Each changer kit has three small contact housings, and one lid design should close them all: 900 lids a year. Datum: centre of the housing's top edge, its ears left out, z = 0 at the seam, lid above.

The housing is 21 mm in x by 38 in y there, with 4.5 mm outer corners. Beyond y ±10, two ears run on 4.5 mm from its -x side to the changer; the lid need not cover them. Its cavity is 18.6 x 18.4. M2 threads, 3.1 deep, stand at x ±5.5, y ±14.4.

A cable 6.3 mm across leaves at x 0, centred on the seam. The housing has half of a 6 mm hole for it, on the +y side in one version and the -y side in the other. The lid must grip the cable against pull. Inside, twelve cores fan out from the cable to a plug whose latch reaches up to 0.5 mm above the seam, so both need height there.

The arm swings the module about, and cables get tugged. Screw heads should not snag.

The lid has to clamp as well as cover, so it is solid 6061, milled and anodised: 21 x 38 x 5 with the housing's corner radius.

A half-round groove, 3 mm in radius, completes the 6 mm hole at the seam. The 6.3 mm cable is squeezed by 0.3 mm when the screws go down, and that is the strain relief. The hole's mouth is bevelled so that the sheath isn't cut.

Half the cable lies above the seam, so the cores need room there. A pocket 3.5 mm deep, matching the cavity, gives it and leaves a 1.5 mm roof.

Four M2 cap screws sit in counterbores 2.3 mm deep, which hides their heads. An M2 x 5 then takes 2.3 mm of the housing's thread.

The outline and the screw pattern are symmetrical, so the lid turned half round puts the groove on the other side. One part closes both versions.

CAD program (build123d, mm):

```python
"""Module lid."""

from math import radians, tan
from build123d import *

DRILL_POINT = 140
EDGE = 0.3  # broken edges and hole mouths
SIDES = (1, -1)
MODULE_L = 21
MODULE_W = 38
MODULE_R = 4.5
CABLE_D, CABLE_MOUTH = 6, 0.6  # the lid clamps a cable of 12 x 0.14 mm2, 6.3 across, in the outer half of this split hole
LID_T, LID_EDGE, LID_POCKET = 5, 0.5, 3.5
LID_SCREWS = [(x * 5.5, y * 14.4) for x in SIDES for y in SIDES]
M2_CLEAR = 2.3
LID_SCREW_HEAD = 4.4
LID_SCREW_DEPTH = 2.3
BOARD_L = 18.2
BOARD_W = 18
BOARD_R = 2.4
BOARD_PLAY = 0.2


def facing(point, normal):
    """The place of a hole's mouth on a face with that outward normal."""
    return Plane(origin=point, z_dir=normal).location


def cut_hole(*steps, mouth=EDGE, point=False):
    """Cuts a stepped hole, (diameter, depth) by (diameter, depth), along -Z at the current locations."""
    outline, top = [(0, 0)], 0
    if mouth:
        outline, top = outline + [(steps[0][0] / 2 + mouth, 0)], mouth
    for d, depth in steps:
        outline, top = outline + [(d / 2, -top), (d / 2, -depth)], depth
    outline.append((0, -top - point * steps[-1][0] / 2 / tan(radians(DRILL_POINT / 2))))
    with BuildPart(mode=Mode.PRIVATE) as cutter:
        with BuildSketch(Plane.XZ):
            Polygon(*outline, align=None)
        revolve(axis=Axis.Z)
    add(cutter.part, mode=Mode.SUBTRACT)


def rounded_outline(*corners):
    """A sketch through corners (x, y), or (x, y, radius)."""
    with BuildSketch(mode=Mode.PRIVATE) as outline:
        Polygon(*[c[:2] for c in corners], align=None)
        for x, y, r in (c for c in corners if len(c) == 3):
            fillet(outline.vertices().sort_by_distance((x, y, 0))[0], r)
    return outline.sketch


def rounded_box(x0, x1, width, r0, r1):
    """A sketch from x0 to x1, centred in y, with corners r0 at x0 and r1 at x1."""
    y = width / 2
    return rounded_outline(*[c if c[2] else c[:2] for c in ((x0, -y, r0), (x1, -y, r1), (x1, y, r1), (x0, y, r0))])


def top_edges(builder):
    return builder.faces().sort_by(Axis.Z)[-1].outer_wire().edges()


def bottom_edges(builder):
    return builder.faces().sort_by(Axis.Z)[0].outer_wire().edges()


def board_room():
    r = BOARD_R + BOARD_PLAY
    return rounded_box(-BOARD_L / 2 - BOARD_PLAY, BOARD_L / 2 + BOARD_PLAY, BOARD_W + 2 * BOARD_PLAY, r, r)


def cut_cable_hole(z, side):
    with Locations(facing((0, side * MODULE_W / 2, z), (0, side, 0))):
        cut_hole((CABLE_D, (MODULE_W - BOARD_W) / 2 + 1), mouth=CABLE_MOUTH)


def lid_outline():
    return rounded_box(-MODULE_L / 2, MODULE_L / 2, MODULE_W, MODULE_R, MODULE_R)


with BuildPart() as lid:
    extrude(lid_outline(), LID_T)
    chamfer(top_edges(lid), LID_EDGE)
    chamfer(bottom_edges(lid), EDGE)
    extrude(board_room(), LID_POCKET, mode=Mode.SUBTRACT)  # room for the plug
    with Locations((0, 0, LID_T)), Locations(LID_SCREWS):
        cut_hole((LID_SCREW_HEAD, LID_SCREW_DEPTH), (M2_CLEAR, LID_T))
    cut_cable_hole(0, 1)

result = lid.part
```
